- Closes a drone's removable battery pack, and forms the craft's top skin.
- Datum: the rim of the pack's case, level with the deck, and its centre.
- Case: 46.4 mm circle cut by flats at x = ±16.3, wall 1 mm, with a 1.5 mm radius groove in the -y end.
- Deck: round, 49.7 mm across, with fingernail recesses, 1 mm deep, in the top of its edge at ±x. Users lift the pack there against 10 to 15 N a side.
- Cell: 30 (x) by 31 mm, top at +0.3; it needs 1 mm to swell.
- Socket in the case: 13.6 x 3.2 mm, centred at y = 18.3, top at -5.1. Contacts push it upward when the pack goes in.
- Rotor blades pass at +4.5 beyond radius 19.
- Encloses a lithium cell, so it must not feed a flame.
- 200,000 a year, plus spares.

Flame-retardant PC-ABS is tough, and can be ultrasonically welded to a case of the same plastic, which closes the cell in for good. The lid is injection moulded.

It is a low dome, 49.7 mm across like the deck, so its edge overhangs the case and gives fingernails a hold. It rises to 3.7 mm in the middle and is still 2.4 mm high at radius 20. With a 1.0 mm skin that leaves about 1.1 mm over the ends of the cell and more in the middle, yet it stays under the blades.

The underside is hollow, except where solid strips meet the case's rim and take the weld. Two curved spigots reach 1 mm into the case's ends, with 0.1 mm of play, and locate the lid. One of them is cut away for the groove.

Two ribs, 1.1 mm thick, reach down to 0.05 mm above the socket. They take the contacts' push, which would otherwise load the socket's solder joints.

The model, in build123d:

```python
"""Battery lid."""

from math import sqrt
from build123d import *

DRAFT = 0.6
WALL = 1.0
WALL_ARC = 56
WALL_ARC_CENTRE = (-25, 5.5)
DECK_Z = 31
PACK_R = 23.2
PACK_FLAT = 16.3
PACK_Z = 20.3
PACK_WALL = 1
PACK_KEY_R = 1.5  # a groove in one end of the pack takes a rib of the bay, so that it enters one way only
LID_RIM = 0.8
LID_SHOULDER = (20, 2.4)  # over the cell's corners: radius, height
LID_RISE = 3.7  # in the middle, where it leaves the cell 2.4 mm to swell
PACK_BOARD_Y = 15.9
BLADE_SOCKET = (13.6, 3.2, 4.6)
SOCKET_PLAY = 0.05
BOARD_T = 0.8
BATTERY_PLUG_Y = PACK_BOARD_Y + BOARD_T + BLADE_SOCKET[1] / 2


def wall_r(z, inset=0):
    return WALL_ARC_CENTRE[0] + sqrt((WALL_ARC - inset) ** 2 - (z - WALL_ARC_CENTRE[1]) ** 2)


def downward(z):
    return Plane((0, 0, z), x_dir=(1, 0, 0), z_dir=(0, 0, -1))


CELL_Z = PACK_Z + PACK_WALL


def crown(inset=0):
    r = wall_r(DECK_Z)
    with BuildSketch(Plane.XZ) as section:
        with BuildLine():
            top = TangentArc((0, LID_RISE - inset), (LID_SHOULDER[0], LID_SHOULDER[1] - inset), tangent=(1, 0))
            edge = TangentArc(top @ 1, (r, LID_RIM - inset), tangent=top % 1)
            Polyline(edge @ 1, (r, -inset), (0, -inset), top @ 0)
        make_face()
        if not inset:
            fillet(section.vertices().filter_by(lambda v: v.X > r - 0.1 and v.Y > 0.1), 0.8)
    return section.sketch


root, socket_top = LID_SHOULDER[1] - 0.7, CELL_Z + BLADE_SOCKET[2] + SOCKET_PLAY - DECK_Z
with BuildPart() as lid:
    revolve(crown(), Axis.Z)
    with BuildPart(mode=Mode.SUBTRACT):  # hollow, but for the wall that meets the case's rim
        revolve(crown(WALL), Axis.Z)
        with BuildSketch():
            Circle(PACK_R - PACK_WALL - 0.3)
            with Locations((0, -PACK_R)):
                Circle(PACK_KEY_R + PACK_WALL + 0.3, mode=Mode.SUBTRACT)
            with GridLocations(2 * PACK_FLAT - PACK_WALL, 1, 2, 1):
                Rectangle(PACK_WALL, 60, mode=Mode.SUBTRACT)
        extrude(amount=LID_RISE, mode=Mode.INTERSECT)
    with BuildSketch(downward(root)):  # spigots that find the case
        Circle(PACK_R - PACK_WALL - 0.1)
        Circle(PACK_R - PACK_WALL - 1.1, mode=Mode.SUBTRACT)
        Rectangle(16, 60, mode=Mode.INTERSECT)
        with Locations((0, PACK_R)):
            Circle(PACK_KEY_R + PACK_WALL + 0.1, mode=Mode.SUBTRACT)
    extrude(amount=root + 1)
    with BuildSketch(downward(root)):  # two ribs over the socket take the push of the battery contacts
        with Locations(*[(x, -BATTERY_PLUG_Y - 1.4) for x in (-4.5, 4.5)]):
            Rectangle(1.1, 3)
    extrude(amount=root - socket_top, taper=DRAFT)

result = lid.part
```
